A small quadcopter needs a cover over its main circuit board that also holds a plug-in sensor turret and guides the power button. Heights are from the ground, y from midway between the rotors, nose negative. It stands on a deck that is 38.6 mm high ahead of y = −61, 44 just behind that, 49.6 at y = −15, 46.2 at y = 0 and 47 behind y = 30. The deck has pilots for 1.4 x 5 mm tapping screws at (±17.1, −51.5) and (±13.2, 38.6), and 1.6 mm locating holes at (13.7, −52.6) and (−11.6, 42.4). The turret's 9.2 mm plug enters at y = −16; its shoulder seats at 61.4, its two barbs catch under an edge at 52.5, and it has a 1.6 mm key slot at the rear, four 1.5 mm slits along its length, 34° from the barbs, and contact pins inside. The 5 mm button stands at y = 4, with its top at 60.3 and a 6.8 mm flange at 57.6 that must never be held down. A hand pulls the turret out with about 5 N. Yearly need: 100,000.

Turret and button fix the height, so the cover becomes a crowned ridge between slanted flanks, which also stiffens a 1.0 mm ABS wall. It is injection moulded, and its lower edge follows the steps of the deck. In the nose the hollow runs on to y = −70.9, narrowing to 1.4 mm there, and leaves 1.4 mm of plastic at the tip. A hollow that ended bluntly at y = −69 would leave a lump of 3.3 mm, which would show a sink mark and slow the moulding.

The port is a tube 8.9 mm deep with a 9.4 mm bore, long enough to keep the turret upright. A 2.0 mm rib down its rear side lets the plug in one way only, and its lower rim is the edge that the barbs catch. Draft narrows the rib to 1.8 mm at the top, where the plug meets it, which is still 0.3 mm too wide for the plug's 1.5 mm slits. A 1.2 mm rib would suit the 1.6 mm key slot, but with the turret turned by 56° or 124° either way it would enter one of the slits, and the pins would strike about 1 mm beside their holes and might bend. The 2.0 mm rib doesn't go into a 1.6 mm slot, so the turret base's designer is asked to widen the key slot to 2.4 mm, which leaves 0.2 mm on each side.

The button runs in a 5.3 mm guide that ends 0.4 mm above the flange. That gap takes up tolerances that would otherwise hold the switch down.

Four ears outside the skirts take the screws, which are driven from above. Two of the ears carry 1.4 mm pegs for the locating holes, placed diagonally to hold the cover square.

The model, in build123d:

```python
"""Canopy."""

import math
from functools import cache
from build123d import *

WALL = 1.0
DRAFT = 1.5
CLEAR = 1.6
LEAD_IN, PEG = 0.3, 1.4  # a locating peg goes into a hole of CLEAR
NOSE_WALL = -60.5
DECK = [(-64, 44), (-47.5, 44), (-44, 47.5), (-30, 49.2), (-15, 49.6), (-9, 46.2), (11, 46.2), (30, 47), (64, 47)]
NOSE_DECK_TOP = 38.6
CANOPY = [(-72.3, 0.7, 45.2, 0.4, 45.8, 46.1), (-69, 4.2, 44.8, 2.9, 46.6, 47.6), (-64, 8, 44.8, 5.8, 47.8, 49.6), (-57, 11.2, 45.2, 8.2, 49.8, 52.3),
          (-45, 14, 47, 10, 53, 56.7), (-33, 16, 50, 11, 55.8, 59.8), (-18, 18.6, 52, 11.5, 58.2, 61), (0, 18.6, 52, 11, 58.1, 60.3),
          (10, 16.8, 52, 10, 57.6, 59.6), (25, 13.2, 51.5, 8.6, 56.3, 58), (43, 10, 51, 7.2, 54.3, 55.8), (52, 8.7, 50, 6.2, 53.2, 54.9),
          (57.5, 7.8, 49, 5.3, 52.4, 54.1), (60.5, 6.6, 48.5, 4.3, 51.3, 52.7)]
CANOPY_SCREWS = [(17.1, -51.5, 44, 45.2), (13.2, 38.6, 47, 49)]  # with the heights of the deck and of the ear
CANOPY_PEGS = [(13.7, -52.6, 44), (-11.6, 42.4, 47)]  # under two ears
CANOPY_EARS = [[(9, -55.5), (18, -54.8), (20.2, -52.6), (20.2, -50), (18, -48.2), (11, -48.2)], [(9, 31), (13, 32.5), (15.8, 36.5), (15.8, 42), (9.5, 48), (7, 48)]]
PORT_Y, PORT, PORT_SEAT, PORT_TOP, PORT_BOTTOM = -16, 9.4, 13, 61.4, 52.5
PORT_KEY, PORT_KEY_DEPTH = 2.0, 1.3  # a rib down the port, for the plug's key slot once that is widened from 1.6 to 2.4; too wide for the plug's 1.5 slits
BUTTON_Y = 4
BUTTON = 5
BUTTON_FLANGE_Z = 57.6
BUTTON_TOP = 60.3
BUTTON_FREE = 0.4  # between flange and canopy, so that the pieces' tolerances never hold the switch down


def lean(height, draft=DRAFT):
    return abs(height) * math.tan(math.radians(draft))


def both(half):
    """A whole outline from its right half."""
    return half + [(-x, y) for x, y in reversed(half) if x]


def mirrored(points):
    return [(side * x, *rest) for x, *rest in points for side in (1, -1)]


def pair(*solids):
    return [*solids, *(s.mirror(Plane.YZ) for s in solids)]


def inset(points, depth):
    """An outline moved inward."""
    sense = math.copysign(1, sum(a[0] * b[1] - b[0] * a[1] for a, b in zip(points, points[1:] + points[:1])))
    moved = []
    for before, here, after in zip(points[-1:] + points, points, points[1:] + points[:1]):
        a, b = ((Vector(q) - Vector(p)).normalized() for p, q in ((before, here), (here, after)))
        step = sense * depth / (1 + a.dot(b))
        moved.append((here[0] - (a.Y + b.Y) * step, here[1] + (a.X + b.X) * step))
    return moved


def rect(x0, y0, x1, y1):
    return [(x0, y0), (x1, y0), (x1, y1), (x0, y1)]


def stack(*levels):
    """A solid with flat facets through (outline, height) levels."""
    return Solid.make_loft([Wire.make_polygon([(x, y, z) for x, y in points]) for points, z in levels], ruled=True)


def prism(points, root, tip, draft=DRAFT):
    """An outline at height root, drawn to height tip with draft."""
    return stack((points, root), (inset(points, lean(tip - root, draft)), tip))


def block(x0, y0, x1, y1, root, tip, draft=0.75):
    return prism(rect(x0, y0, x1, y1), root, tip, draft)


def post(x, y, diameter, root, tip, draft=0.75):
    """A boss or core pin that has its diameter at the tip and grows toward the root."""
    plane = Plane((x, y, root), z_dir=(0, 0, tip - root))
    if not draft:
        return Solid.make_cylinder(diameter / 2, abs(tip - root), plane)
    return Solid.make_cone(diameter / 2 + lean(tip - root, draft), diameter / 2, abs(tip - root), plane)


def peg(x, y, diameter, root, tip):
    """A post with a chamfered tip."""
    solid = post(x, y, diameter, root, tip, 0.6)
    return solid.chamfer(LEAD_IN, None, [solid.edges().sort_by(Axis.Z)[-1 if tip > root else 0]])


def across(profile, half=80):
    """A side profile (y, z), drawn out to both sides."""
    return Solid.extrude(Face(Wire.make_polygon([(-half, y, z) for y, z in profile])), (2 * half, 0, 0))


def even(rows, count):
    """Rows at even steps, on curves that pass through the given ones without overshoot."""
    steps = [math.dist(a, b) for a, b in zip(rows, rows[1:])]
    rates = [[(v - u) / h for u, v in zip(a, b)] for a, b, h in zip(rows, rows[1:], steps)]
    slopes = [rates[0], *([2 * p * q / (p + q) if p * q > 0 else 0 for p, q in zip(a, b)] for a, b in zip(rates, rates[1:])), rates[-1]]
    result = []
    for i in range(count):
        s, k = i * sum(steps) / (count - 1), 0
        while k < len(steps) - 1 and s > steps[k]:
            s, k = s - steps[k], k + 1
        t, h = s / steps[k], steps[k]
        result.append([(1 + 2 * t) * (1 - t) ** 2 * a + t * (1 - t) ** 2 * h * p + t * t * (3 - 2 * t) * b + t * t * (t - 1) * h * q
                       for a, b, p, q in zip(rows[k], rows[k + 1], slopes[k], slopes[k + 1])])
    return result


def chain(*runs):
    """A closed wire: a run of two points is straight, a longer one curved; gaps between runs are bridged."""
    edges = []
    for run, following in zip(runs, runs[1:] + runs[:1]):
        points = [Vector(p) for p in run]
        if len(points) > 1:
            edges.append(Edge.make_spline(points) if len(points) > 2 else Edge.make_line(*points))
        if (points[-1] - Vector(following[0])).length > 1e-6:
            edges.append(Edge.make_line(points[-1], following[0]))
    return Wire(edges)


TURRET_PLACE = Pos(0, PORT_Y, 0)


@cache
def canopy_skin(depth):
    """A crowned ridge between two slanted flanks, on upright skirts."""
    rows = CANOPY
    if depth:
        # the hollow narrows with the nose, so that no lump is left at the tip
        rows = [(rows[0][0] + 1.4 * depth, *(0.64 * a + 0.36 * b for a, b in zip(rows[0][1:], rows[1][1:]))), *rows[1:-1], (rows[-1][0] - depth, *(0.35 * a + 0.65 * b for a, b in zip(rows[-2][1:], rows[-1][1:])))]
    rows, foot, sections = even(rows, 30), 36 - depth, []
    for k, (y, half, shoulder, crease, crease_z, crown) in enumerate(rows):
        before, after = rows[max(k - 1, 0)], rows[min(k + 1, len(rows) - 1)]
        taper = min(math.hypot(1, (after[1] - before[1]) / (after[0] - before[0])), 1.25)
        flank = (0.45 * crease + 0.55 * half, 0.45 * shoulder + 0.55 * crease_z)
        side = [(half + taper * lean(shoulder - foot), foot), (half, shoulder), flank, (crease, crease_z), (0, crown)]
        p = inset(both(side), depth * taper)
        p[0], p[-1] = (p[0][0], foot), (p[-1][0], foot)
        slope = lean(1) * (1 - 2 * k / (len(rows) - 1))
        sections.append(chain(*([(x, y + slope * (z - shoulder), z) for x, z in run] for run in (p[:1], p[1:4], p[3:6], p[5:8], p[8:]))))
    return Solid.make_loft(sections)


def canopy_seat():
    """What the canopy stands on: the upper frame's deck, and the nose deck ahead of it."""
    nose = [(-90, 20), (-90, NOSE_DECK_TOP + 0.1), (NOSE_WALL - 0.45, NOSE_DECK_TOP + 0.1), (NOSE_WALL - 0.15, DECK[0][1])]
    return across([*nose, *DECK[1:-1], (90, DECK[-1][1]), (90, 20)])


def port():
    """The turret's port, with its key."""
    key = block(-PORT_KEY / 2, PORT / 2 - PORT_KEY_DEPTH, PORT_KEY / 2, PORT, PORT_BOTTOM - 1, PORT_TOP + 2, 0.6)
    return TURRET_PLACE * (post(0, 0, PORT, PORT_TOP + 1, PORT_BOTTOM - 0.1, 0.6) - key)


with BuildPart() as canopy:
    add(canopy_skin(0))
    add(pair(*(prism(ear, deck - 1, top, 6) for ear, (_, _, deck, top) in zip(CANOPY_EARS, CANOPY_SCREWS))))
    add(post(0, PORT_Y, PORT_SEAT, PORT_BOTTOM, PORT_TOP, 3))
    add(canopy_skin(WALL), mode=Mode.SUBTRACT)
    add(canopy_seat(), mode=Mode.SUBTRACT)
    add([peg(x, y, PEG, deck + 0.5, deck - 1.3) for x, y, deck in CANOPY_PEGS])
    # the turret's port and the button's guide
    add([post(0, PORT_Y, PORT + 2 * WALL, PORT_TOP - 0.5, PORT_BOTTOM), post(0, BUTTON_Y, BUTTON + 2.2, BUTTON_TOP - 0.9, BUTTON_FLANGE_Z + BUTTON_FREE)])
    add([port(), post(0, BUTTON_Y, BUTTON + 0.3, BUTTON_TOP + 1, BUTTON_FLANGE_Z - 1, 0)], mode=Mode.SUBTRACT)
    add([post(x, y, CLEAR, top + 0.1, deck - 1, 0) for x, y, deck, top in mirrored(CANOPY_SCREWS)], mode=Mode.SUBTRACT)

result = canopy.part
```
